This part closes the rear end of a welded, gas-filled switchgear tank that stands outdoors for life. 1,200 are needed a year.

Datum: the underside of the tank floor and the tank's middle plane, seen from inside.

- The tank's U-shaped shell is 474 mm wide outside, with 7 mm outside radii at the floor. Its sides end 417 mm above the datum. The wall is welded to the shell's end all round and must not stand out past its skin.
- A bearing housing with a 44 mm spigot is welded in at 126 mm to the right, 265 mm up.
- A buffer's bracket, 15 mm wide and 40 mm high, is welded to the inside from 50 to 65 mm to the right, close under the upper rib, which shares its blow.
- Two horizontal ribs, 16 x 16 mm, are welded across the inside at 215 and 337 mm up. The floor sheet is 3 mm thick.
- Gas pressure can reach 0.6 bar before a relief opens; the wall must stay elastic.
- Gas-tight, and weldable to stainless steel.

Pressure decides the thickness. The largest free strip lies between the floor and the lower rib: 215 - 8 - 3 = 204 mm. Taken as clamped at both edges, it sees 0.5 x 0.06 x 204² / t². At 3 mm that is 139 MPa, below the 210 MPa or so at which 304 yields. At 2 mm it would be 312 MPa. So the wall is 3 mm sheet.

It stays flat, because the ribs already do the stiffening, and one laser cut makes the whole piece. The outline follows the shell's skin exactly, 474 mm wide with 7 mm lower corners, so the wall covers the shell's end and the edge melts into the corner seam.

The only opening is 44.2 mm across. That leaves 0.1 mm all round the housing's spigot, enough to drop it in and little enough for the weld to close.

The part in CadQuery (millimetres):

```python
"""Rear wall, seen from inside. y = 0 lies 75 below the underside of the tank floor, and z = 0 is the outer face."""

import cadquery as cq

TANK_X = 237
WALL = 3
FLOOR_Z = 75
FLOOR_BEND = 4
RIM_Z = 498
RIM_BEND = 3
WALL_TOP = RIM_Z - WALL - RIM_BEND
MAIN = (126, 340)
REAR_SPIGOT = 44


# Flush with the shell's skin; its edge melts into the corner seam.
wall = (
    cq.Workplane("XY")
    .moveTo(0, (FLOOR_Z + WALL_TOP) / 2)
    .rect(2 * TANK_X, WALL_TOP - FLOOR_Z)
    .extrude(WALL)
    .edges("|Z and <Y")
    .fillet(FLOOR_BEND + WALL)
)

result = (
    wall.faces(">Z")
    .workplane(origin=(0, 0, WALL))
    .pushPoints([MAIN])
    .hole(REAR_SPIGOT + 0.2)  # the bearing housing is welded in and ground flush
)
```
